Two rollers press self-adhesive film onto prints, and each needs a resilient working surface; that makes 800 a year. It is bonded to a steel tube, 108 mm across and 1,600 mm long, whose journals run true to its ends. The finished roller is 130 mm across at its middle. Film up to 1,524 mm wide passes between the two at 0.5 N per mm of width, which bows each tube 0.095 mm away from the other at mid-length. The pressure should still be even from side to side. Any line or seam on the surface would print through the film, and stray adhesive must come off easily. The rollers work at room temperature.

Stray adhesive points to silicone, which little sticks to. I take a soft grade, 40 Shore A, and use the full 11 mm between tube and outside diameter, so that small errors in the gap change the pressure little.

A straight cover would press less in the middle, where both tubes bow away. This one is crowned as a parabola from 129.8 mm at the ends to 130 mm at the middle. That adds 0.1 mm a side, against 0.095 mm of bow. It is right at this load only; a harder nip presses the ends more.

Liquid silicone is cast round the primed tube in a one-piece honed mould, so there is no parting line on the working face. The crown makes the mould's mouth 0.1 mm a side narrower than its middle. Cured at 35 °C and chilled to 5 °C, the rubber should shrink about 0.0087 mm/K x 30 K = 0.26 mm a side and come free; the first castings must prove it.

The model, in OpenSCAD:

```openscad
// Roller cover. Silicone of 40 Shore A, crowned as a parabola.

$fn = 360;

ROLL_D = 130;
ROLL_L = 1600;
ROLL_CROWN = 0.2;  // on the diameter: makes up for the cores' bow at a nip load of 0.5 N/mm
CORE_D = 108;
d = ROLL_D;
steps = 16;  // segments along the crown

// Cast seamless in a one-piece tube, true to the bearing seats, where a roller maker would wrap and grind it
end = ROLL_L / 2;
rim = (d - ROLL_CROWN) / 2;

rotate_extrude()
    polygon(concat(
        [[CORE_D / 2, -end], [CORE_D / 2, end]],
        [for (i = [0 : steps])
            let (u = 1 - 2 * i / steps)
            [rim + ROLL_CROWN / 2 * (1 - u * u), end * u]]
    ));
```
